- This is the lower, sliding half of a stand's telescopic leg. Four go into each stand, 2,400 a year.
- Datum: the top face of the floor member on which it stands upright.
- It slides in a square tube with a 36 mm bore, 510 mm long and closed at the top. The tube's mouth sits 65 to 305 mm above the datum, in seven settings 40 mm apart.
- Two M8 bolts cross both tubes from front to rear, 175 and 215 mm above the mouth. Each squeezes the leg between the outer tube's front wall and a 21 mm washer, with 9.4 kN.
- At least 200 mm must stay in the outer tube at the highest setting.
- With the bolts out, the outer tube must come to rest with its mouth at least 30 mm above the datum, to spare fingers.
- Loads: 2,600 N downward; 60 Nm sideways at the bolts.
- Indoors; wiped with disinfectant.

The bolts' squeeze governs here, not the cabinet's weight. The 60 Nm gives only about 20 MPa in a 35 x 35 x 2.5 mm tube, but 9.4 kN presses on the middle of a hollow wall. I estimate that S235 would begin to cave in near 9 kN, so the tube is S355, and the clamp is to be tested.

The 35 mm size leaves 1 mm of total play in the bore, or 0.84 mm once the leg has 80 µm of powder on each face.

Seven settings with two bolts at the same 40 mm pitch need eight holes, from 240 to 520 mm above the lower end. They are 9 mm, clearance for M8, and are drilled from that end so that all four legs agree.

The length is 550 mm. That keeps 245 mm in the outer tube at the highest setting, and with the bolts out the leg meets the closed top while the mouth is still 40 mm up. The holes and the top end are deburred so that they slide without scraping.

CAD program (FreeCAD, mm):

```python
"""Inner leg."""

import FreeCAD as App
import Part
from FreeCAD import Vector

TUBE = 40
WALL = 2  # side frames
LIGHT_WALL = 1.5  # rear frame
LEG_WALL = 2.5  # in S355 it bears the clamp washers
HEAVY_WALL = 3  # runners, where a foot loads the middle of one wall
CORNERS = {LIGHT_WALL: 3, WALL: 3, LEG_WALL: 5, HEAVY_WALL: 4}  # outside radius for each wall
HEIGHT = 795
POST_L = 510
RUNNER_H = 60
GROUND_GAP = 40
LEG = 35  # 1 of play; leg and post are precision tube to EN 10305-5, the post's inner seam scarfed
LEG_L = 550  # meets the top rail with the post still 40 above the runner
LEG_HOLE = 9  # clearance for M8
STEP = 40  # bolt spacing and height step
BOLT_RISE = 175  # lower bolt above the post's mouth
STEPS_DOWN = 2  # lowest setting 715
STEPS_UP = 4  # highest setting 955
POST_Z = HEIGHT - TUBE - POST_L
RUNNER_TOP = GROUND_GAP + RUNNER_H
LEG_HOLES = [POST_Z + BOLT_RISE - RUNNER_TOP + n * STEP for n in range(-STEPS_DOWN, STEPS_UP + 2)]


def rounded_bar(width, height, radius, length):
    bar = Part.makeBox(width, height, length, Vector(-width / 2, -height / 2, 0))
    upright = [e for e in bar.Edges if abs(e.tangentAt(e.FirstParameter).z) > 0.9]
    return bar.makeFillet(radius, upright)


def tube(width, height, wall, length):
    outer = rounded_bar(width, height, CORNERS[wall], length)
    inner = rounded_bar(width - 2 * wall, height - 2 * wall, CORNERS[wall] - wall, length)
    return outer.cut(inner)


holes = [
    Part.makeCylinder(LEG_HOLE / 2, 2 * LEG, Vector(0, -LEG, z), Vector(0, 1, 0))
    for z in LEG_HOLES
]
leg = tube(LEG, LEG, LEG_WALL, LEG_L).cut(holes)

result = leg
Part.show(result)
```
